A cleaning robot charges when it backs against two sprung contacts. This part is the robot's side of one of them.
- Datum: the axis of a 2.9 mm screw, at the top of a plastic boss.
- The contact face looks astern, 8 mm behind the axis. The spring touches it about 8 mm below the boss's top, and may slide a few millimetres up or down.
- The spring is 8 mm wide and presses with 2 N. The robot may park 5 mm off to either side.
- The opening in the shell around it is 22 mm wide.
- A plastic wall 18 mm wide keeps the plate from turning on its one screw. Its rear side is 7.1 to 7.3 mm behind the axis, and its top 1.5 mm below the boss's. Ahead, the next boss begins 8 mm from the axis.
- It carries 1.1 A at 24 V. A lead of 1.6 mm, insulation included, arrives from ahead of the screw.
- It is touched several times a day, close to a wet mop.
- Two per robot: 60,000 a year.

An 8 mm spring that may land 5 mm off on either side needs a face 18 mm wide, and that still passes the 22 mm opening. The face reaches 16 mm down from the boss, so the spring's point is in its middle.

I stamp it from brass strip, which conducts and solders well, with a single bend. It is then nickel-plated, 3 to 5 µm thick: bare brass would tarnish beside the wet mop, and 2 N may not break through the film. The foot lies on the boss under the screw, and the face hangs down behind. At 0.61 mm the brass is stiff enough by itself: 2 N at 8 mm from the bend gives 16 N mm, or about 14 MPa.

The lead has its own eye, 1.8 mm across and 5.2 mm ahead of the screw. A joint under the screw's head would creep and loosen; soldered beside it, the wire isn't clamped. The plate must be wired before it is screwed down: soldering takes over 200 °C, the brass would carry that heat into the boss, and ABS softens at about 100 °C.

CAD program (CadQuery, mm):

```python
"""Charging plate. An angle: its foot is screwed down, and its face looks astern.

The screw's axis is at x = y = 0, and +y is astern. z = 0 is the floor under the robot; the boss's top is at z = 36.
"""

import cadquery as cq

CLEAR = 3.2
CONTACT_Y = 144
CONTACT_W = 18
CONTACT_T = 0.61
CONTACT_Z = (20, 36)
CONTACT_SCREW_Y = 136
CONTACT_TAIL, EYE, EYE_Y = 7.5, 1.8, -5.2  # how far the foot reaches ahead of the screw; the eye that a lead is soldered in, and its y

t, z0, z1, y = CONTACT_T, *CONTACT_Z, CONTACT_Y - CONTACT_SCREW_Y

plate = (
    cq.Workplane("YZ")
    .moveTo(-CONTACT_TAIL, z1)
    .lineTo(y - 2 * t, z1)
    .tangentArcPoint((y - t, z1 - t), relative=False)
    .lineTo(y - t, z0)
    .lineTo(y, z0)
    .lineTo(y, z1 - t)
    .tangentArcPoint((y - 2 * t, z1 + t), relative=False)
    .lineTo(-CONTACT_TAIL, z1 + t)
    .close()
    .extrude(CONTACT_W / 2, both=True)
)

holes = (
    cq.Workplane("XY", origin=(0, 0, z1))
    .circle(CLEAR / 2)
    .moveTo(0, EYE_Y)
    .circle(EYE / 2)
    .extrude(t)
)

result = plate.cut(holes)
```
